In a traction drive, five hardened cones roll on this disc and turn it, and it passes up to 30 N m through three 9.5 mm balls on a 44 mm circle to a cam keyed on the shaft, whose ball tracks copy this part's. It floats on a 15.96 mm shaft; measured from the plane of the balls' centres, the cones' flat undersides touch it 16.6 mm ahead on a 103 mm circle, their axes leaning 66 degrees from the shaft, while a carrier within that circle comes as near as 15.5 mm. The balls must turn torque, either way round, into enough thrust for the contacts to need a traction coefficient below 0.06 in traction fluid; 800 are needed a year.

The ramp angle comes first. At 15 degrees the balls give 1/(0.022 x tan 15°) = 170 N per N m. The leaning contacts turn that into 170/cos 66° = 417 N of pressure against 19.4 N of drag, a coefficient of 0.047. At 20 degrees it would be 0.063, too much. Each ramp rises both ways from its seat, for either direction, and is open to a 10 mm ball cutter.

The cones run on a raised bead, crowned to 16 mm radius so that a small tilt does not load its edge. The disc ends just outside the bead, at 105 mm, because the cones' heads reach past it. Inside, the face is dished to clear the carrier, which leaves a 13 mm web.

Rolling contact asks for 100Cr6 bearing steel: turned from a sawn slice, ramps milled, hardened to 61 HRC, then ground on bead and bore.

The part in CadQuery (millimetres):

```python
"""Cam disc. z runs along the shaft toward the cones, from the plane of their tips; the balls' centres lie at z = -40.1."""

from math import cos, radians, sin, tan
import cadquery as cq

CONE_ANGLE = 66
CONE_R = 23
CONE_RIM = 2.5
CONE_H = CONE_R / tan(radians(CONE_ANGLE))
UNDERSIDE = CONE_H + CONE_RIM
RING_R = 55
RIM_R = 20
BEAD_CROWN, BEAD_ANGLE, BEAD_W = 16, 8, 5.2  # 1.4 GPa at 10 N m
NIP = 0.04  # the preloaded discs are drawn this far into the cones
CAM_BALLS, BALL_D, BALL_CIRCLE, RAMP_D, RAMP_ANGLE, RAMP_L, CAM_GAP = 3, 9.5, 22, 10, 15, 11, 4.2
CAM_DISC_BACK = -38
NOSE_D = 16


def polar(radius, angle, z=0):
    return (radius * cos(radians(angle)), radius * sin(radians(angle)), z)


def on_cone(radius, depth):
    """(r, z) about the main axis of a point on a cone: radius counts outward from its axis, depth from its tip."""
    s, c = sin(radians(CONE_ANGLE)), cos(radians(CONE_ANGLE))
    return (RING_R - depth * s + radius * c, -depth * c - radius * s)


def turn(profile):
    """A turned solid; a third number rounds that corner."""
    body = cq.Workplane("XZ").polyline([p[:2] for p in profile]).close().revolve(360, (0, 0), (0, 1))
    for x, _, radius in (p for p in profile if len(p) == 3):
        body = body.edges("%CIRCLE").filter(lambda e: abs(e.radius() - x) < 1e-4).fillet(radius)
    return body


def rod(diameter, at, along, length):
    return cq.Workplane(cq.Plane(origin=at, normal=along)).circle(diameter / 2).extrude(length)


OUTPUT_TRACK = on_cone(RIM_R, UNDERSIDE)
DISH = -25
BEAD_NORMAL = 90 - CONE_ANGLE
BEAD_PEAK = cq.Vector(*OUTPUT_TRACK) + cq.Vector(*polar(NIP + BEAD_CROWN * (1 / cos(radians(BEAD_ANGLE)) - 1), BEAD_NORMAL))
(BEAD_OUT, BEAD_FOOT, _), (BEAD_IN, BEAD_TOP, _) = (
    (BEAD_PEAK + cq.Vector(*polar(BEAD_W / 2, BEAD_NORMAL + side * (90 + BEAD_ANGLE)))).toTuple() for side in (-1, 1))
CAM_DISC = [(NOSE_D / 2, CAM_DISC_BACK), (BEAD_OUT - 1, CAM_DISC_BACK), (BEAD_OUT, CAM_DISC_BACK + 1), (BEAD_OUT, BEAD_FOOT), (BEAD_PEAK.x, BEAD_PEAK.y, BEAD_CROWN), (BEAD_IN, BEAD_TOP),
            (45, BEAD_TOP), (39, DISH, 3), (NOSE_D / 2, DISH)]
BALL_ANGLES = [60 + 360 * k / CAM_BALLS for k in range(CAM_BALLS)]
RAMP_CENTRE = (CAM_GAP + RAMP_D - BALL_D) / 2


def ramps(body, face, out):
    """A ball track for each ball, rising both ways from its seat; out is the way that the face looks."""
    for angle in BALL_ANGLES:
        seat = polar(BALL_CIRCLE, angle, face + out * RAMP_CENTRE)
        for way in (-90, 90):
            body = body.cut(rod(RAMP_D, seat, polar(cos(radians(RAMP_ANGLE)), angle + way, out * sin(radians(RAMP_ANGLE))), RAMP_L))
        body = body.cut(cq.Workplane(origin=seat).sphere(RAMP_D / 2 + 0.002))
    return body


disc = turn(CAM_DISC)
disc = ramps(disc, CAM_DISC_BACK, -1)

result = disc
```
